This is the main lengthwise member on one side of a tracked carrier, 400 a year, working in mud. Measured forward from the rear idler's axle, it carries on top a 63.5 mm wide slide tube from 206 to 386 mm, two tension lugs between 444 and 501 mm whose legs straddle it with a 64.7 mm opening, a roller post at 942 mm and a riser from 1,182 to 1,518 mm, all standing 31.75 mm below the axle's level, while a 76 mm wide roller plate lies under it, 108 mm below the axle, from 109 to 1,532 mm. The 210 mm idler can be drawn 70 mm forward and must stay clear, and the worst load is 2.45 kN of payload at 238 mm, plus about 0.8 kN m from the running gear's own weight, with the machine balanced on a ridge at 1,030 mm.

The levels above and below leave 76.2 mm of height, and the lugs' opening takes a 63.5 mm width, so stock box section fits without any forming. I use S355 with a 4 mm wall. The ridge case gives 2.45 kN × 0.79 m + 0.8 kN m = 2.7 kN m; on a section modulus of about 21.6 cm³ that is about 127 MPa, roughly a third of yield.

The beam is sawn square at the front and mitred at 38 degrees at the idler's end. The mitre makes the top 60 mm shorter than the bottom. With the idler drawn fully forward, the mitred face clears it by 18 mm, while a square end at the bottom's length would run into the wheel. The longer lower edge supports the roller plate closer to its rear end.

There are no holes: everything is welded on, so the section stays whole.

CAD program (build123d, mm):

```python
"""Side beam.

z runs forward and y down. The origin is the middle of the mitred end, 172 mm ahead of the idler's axle and 69.85 mm below it.
BEAM_Y counts from 8 mm behind that axle, to the mitre's middle and to the square end.
"""

from build123d import *

TUBE, BEAM_HIGH, TUBE_WALL, TUBE_R = 63.5, 76.2, 4, 8
BEAM_Y = (180, 1530)
BEAM_MITRE = 38


def tube(wide, high, long, wall=TUBE_WALL):
    """Box section along z from 0."""
    with BuildPart() as part:
        with BuildSketch():
            RectangleRounded(wide, high, TUBE_R)
            RectangleRounded(wide - 2 * wall, high - 2 * wall, TUBE_R - wall, mode=Mode.SUBTRACT)
        extrude(amount=long)
    return part.part


with BuildPart() as beam:
    with Locations((0, 0, -BEAM_HIGH)):
        add(tube(TUBE, BEAM_HIGH, BEAM_Y[1] - BEAM_Y[0] + BEAM_HIGH))
    split(bisect_by=Plane.XY.rotated((-BEAM_MITRE, 0, 0)))  # clears the idler

result = beam.part
```
